One motor drives the whole printer of an instant camera, and this gear splits its torque, which can reach 140 N mm in a jam. It sits on a 3 mm shaft, 2.5 mm across its flat. Measured along the shaft from the gear's inner end, two roller gears occupy 0 to 2.7 mm, each with 12 teeth, module 0.5, 20°, profile shift +0.2, on axes 10 mm away; a claw wheel with 54 teeth of the same module and shift −0.2 occupies 3.0 to 5.4 mm, 16.5 mm away. The rollers must turn 2.33 times for each motor turn and the claw wheel once in 4.5. Yearly need: 300,000.

The two ratios call for 28 and 12 teeth, and both rows share one D-shaped bore. I make them as a single piece, so no joint has to carry torque between them. Each row is 2.7 mm wide.

The small row decides the material. In a jam its teeth carry 140/3 = 47 N. With a form factor of 0.32 that is 47/(2.4 × 0.5 × 0.32) = 120 MPa, at or above the strength of moist glass-filled nylon. Zinc carries it, and die casting forms the teeth without cutting.

The bore narrows by the draft from 3.15 mm and still slides onto the shaft. Under the small teeth 0.9 mm of wall remains. The 12-tooth row has a profile shift of +0.2, which thickens its roots, and the 28-tooth row has −0.2 to match its partners.

CAD program (FreeCAD, mm):

```python
"""Motor gear."""

from math import acos, cos, degrees, pi, radians, sin, tan

import FreeCAD as App
import Part
from FreeCAD import Vector

DRAFT = 0.6
PLAY = 0.1
JOURNAL_D = 3
JOURNAL_FLAT = 2.5
MODULE, PRESSURE, SHIFT, BACKLASH = 0.5, radians(20), 0.2, 0.05
PINION = 12
MOTOR_TEETH = 28
GEAR_W = 2.7
GEAR_BORE = (JOURNAL_D + 0.05, JOURNAL_FLAT + 0.05)  # diameter and size across the flat, before PLAY is added; the claw wheel keeps the gear on its shaft


def flatted(d, over, start, end, taper):
    """A stem or bore along z that measures `over` across its flat, which faces +y."""
    y = over - d / 2
    inset = (end - start) * tan(radians(taper))
    # the cone's seam is turned to +y, where the flat removes it
    cone = Part.makeCone(d / 2, d / 2 - inset, end - start, Vector(0, 0, start)).rotated(Vector(0, 0, 0), Vector(0, 0, 1), 90)
    side = Part.makePolygon([
        Vector(-d, -d, start),
        Vector(-d, y, start),
        Vector(-d, y - inset, end),
        Vector(-d, -d, end),
        Vector(-d, -d, start),
    ])
    return cone.common(Part.Face(side).extrude(Vector(2 * d, 0, 0)))


def teeth(start, width, count, shift, module=MODULE, pressure=PRESSURE, height=(1, 1.25)):
    """A row of involute teeth; the first points along +x. `height`: addendum and dedendum, in modules."""
    pitch = module * count / 2
    base, root, tip = pitch * cos(pressure), pitch - module * (height[1] - shift), pitch + module * (height[0] + shift)
    roll = lambda r: tan(acos(min(base / r, 1))) - acos(min(base / r, 1))
    half = lambda r: (pi / 2 + 2 * shift * tan(pressure) - BACKLASH / module) / count + roll(pitch) - roll(r)
    flank = lambda r, s: Vector(r * cos(half(r)), s * r * sin(half(r)), start)
    low = max(base, root + 0.02)
    middle = 0.6 * low + 0.4 * tip
    outline = [
        Part.LineSegment(flank(root - 0.2, 1), flank(low, 1)),
        Part.Arc(flank(low, 1), flank(middle, 1), flank(tip, 1)),
        Part.LineSegment(flank(tip, 1), flank(tip, -1)),
        Part.Arc(flank(tip, -1), flank(middle, -1), flank(low, -1)),
        Part.LineSegment(flank(low, -1), flank(root - 0.2, -1)),
        Part.LineSegment(flank(root - 0.2, -1), flank(root - 0.2, 1)),
    ]
    tooth = Part.Face(Part.Wire([curve.toShape() for curve in outline])).extrude(Vector(0, 0, width))
    row = Part.makeCylinder(root, width, Vector(0, 0, start))
    return row.multiFuse([
        tooth.rotated(Vector(0, 0, 0), Vector(0, 0, 1), degrees(2 * pi * i / count))
        for i in range(count)
    ]).removeSplitter()


# the bore's cutter runs on past the top face
bore = flatted(*(size + PLAY for size in GEAR_BORE), 0, 2 * GEAR_W + 1, DRAFT)

result = (
    teeth(0, GEAR_W, MOTOR_TEETH, -SHIFT)
    .fuse(teeth(GEAR_W, GEAR_W, PINION, SHIFT))
    .cut(bore)
    .removeSplitter()
)
Part.show(result)
```
